- Sits on the shaft of a tiny servo motor and drives the first wheel of its gear train.
- Shaft: 0.8 mm, with a straight knurl whose crests stand 0.04 mm proud. It ends 1.65 mm above the motor's front face.
- The motor's bush stands 0.6 mm above that face.
- Wheel: 40 teeth, module 0.2, 25 degrees, shifted -0.3, axis 4.8 mm away, teeth from 0.8 to 1.6 mm above the face.
- It turns in a blind hole 2.5 mm across and 1.8 deep.
- 22,500 rpm unloaded, 5.1 mN m at stall, in both directions.
- The shop's gear cutters start at module 0.3.
- 10,000 a year.

A centre distance of 4.8 mm against 40 teeth leaves room for 8. So few teeth would be undercut at 25 degrees without a shift of about 0.29 module, so they are moved outward by 0.3. Their tips are shortened by 0.15 module to keep a land.

At module 0.2 the shop cannot cut the teeth. Drawn brass pinion wire brings them ready made; the lathe only drills 0.8 mm and parts off. Brass also lets the knurl's crests bite in as the pinion is pressed on, which matters with just 0.22 mm between bore and tooth root. Stall puts 5.1 / 0.4 = 13 N on that joint.

A length of 0.95 mm covers the wheel's 0.8 mm face, stays 0.1 off the bush and ends flush with the shaft.

The model, in CadQuery:

```python
"""Motor pinion. Z runs along the shaft, from the pinion's lower end, 0.7 mm above the motor's front face."""

import math
import cadquery as cq

STAGES = [(0.2, 8, 40, 0.8), (0.2, 12, 40, 1), (0.2, 10, 42, 2), (0.3, 10, 30, 3.4)]
PRESSURE_ANGLES = [25, 20, 25, 25]
SHIFTS = [0.3, 0.4, 0.35, 0.3]  # of each pinion outward and its wheel inward, in modules
TOPPINGS = [0.15, 0.05, 0.12, 0.05]  # taken off each pinion's tips to leave them a land, in modules
BACKLASH = [0.05, 0.04, 0.03, 0.025]  # 0.5 degrees at the output
TIP_CLEARANCE, ROOT_FILLET = 0.2, 0.35  # in modules
FACING = [0, 0.5, 0, 0]  # turns from +X to where each pinion meets its wheel
MOTOR_SHAFT_D = 0.8
MOTOR_PINION_L = 0.95


def polar(radius, angle):
    return radius * math.cos(angle), radius * math.sin(angle)


def gear_outline(stage, teeth, shift, addendum, dedendum, phase):
    """Involute teeth with rounded roots; the first stands phase pitches from +X."""
    module, angle = STAGES[stage][0], math.radians(PRESSURE_ANGLES[stage])
    pitch_r, fillet_r = module * teeth / 2, module * ROOT_FILLET
    base_r, tip_r, root_r = pitch_r * math.cos(angle), pitch_r + module * addendum, pitch_r - module * dedendum
    thickness = module * (math.pi / 2 + 2 * shift * math.tan(angle)) - BACKLASH[stage] / 2

    def half(radius):
        roll = math.acos(min(1, base_r / radius))
        return thickness / (2 * pitch_r) + math.tan(angle) - angle - math.tan(roll) + roll

    # The fillet touches the root circle and the flank, which runs radially inside the base circle
    centre_r = root_r + fillet_r
    if centre_r > math.hypot(base_r, fillet_r):
        foot_r, spread = math.hypot(base_r, math.sqrt(centre_r ** 2 - base_r ** 2) - fillet_r), half(centre_r) + fillet_r / base_r
    else:
        foot_r, spread = math.sqrt(centre_r ** 2 - fillet_r ** 2), half(base_r) + math.asin(fillet_r / centre_r)
    arcs, step = 2 if shift > 0 else 1, 2 * math.pi / teeth  # a pinion's flank is the more curved
    flank = [foot_r + (tip_r - foot_r) * k / (2 * arcs) for k in range(2 * arcs + 1)]

    outline = cq.Workplane("XY").moveTo(*polar(root_r, phase * step - spread))
    for middle in ((k + phase) * step for k in range(teeth)):
        rising = [polar(r, middle - half(r)) for r in flank]
        falling = [polar(r, middle + half(r)) for r in reversed(flank)]
        outline = outline.radiusArc(rising[0], fillet_r)
        for k in range(arcs):
            outline = outline.threePointArc(*rising[2 * k + 1:2 * k + 3])
        outline = outline.threePointArc(polar(tip_r, middle), falling[0])
        for k in range(arcs):
            outline = outline.threePointArc(*falling[2 * k + 1:2 * k + 3])
        outline = outline.radiusArc(polar(root_r, middle + spread), fillet_r)
        outline = outline.threePointArc(*[polar(root_r, middle + a) for a in (step / 2, step - spread)])
    return outline.close()


def addenda(stage):
    """Of pinion and wheel, in modules."""
    return 1 + SHIFTS[stage] - TOPPINGS[stage], 1 - SHIFTS[stage]


def pinion_outline(stage):
    teeth, (pinion, wheel) = STAGES[stage][1], addenda(stage)
    return gear_outline(stage, teeth, SHIFTS[stage], pinion, wheel + TIP_CLEARANCE, FACING[stage] * teeth)


pinion = (
    pinion_outline(0)
    .extrude(MOTOR_PINION_L)
    .faces("<Z")
    .workplane(origin=(0, 0, 0))
    .hole(MOTOR_SHAFT_D)
)

result = pinion
```
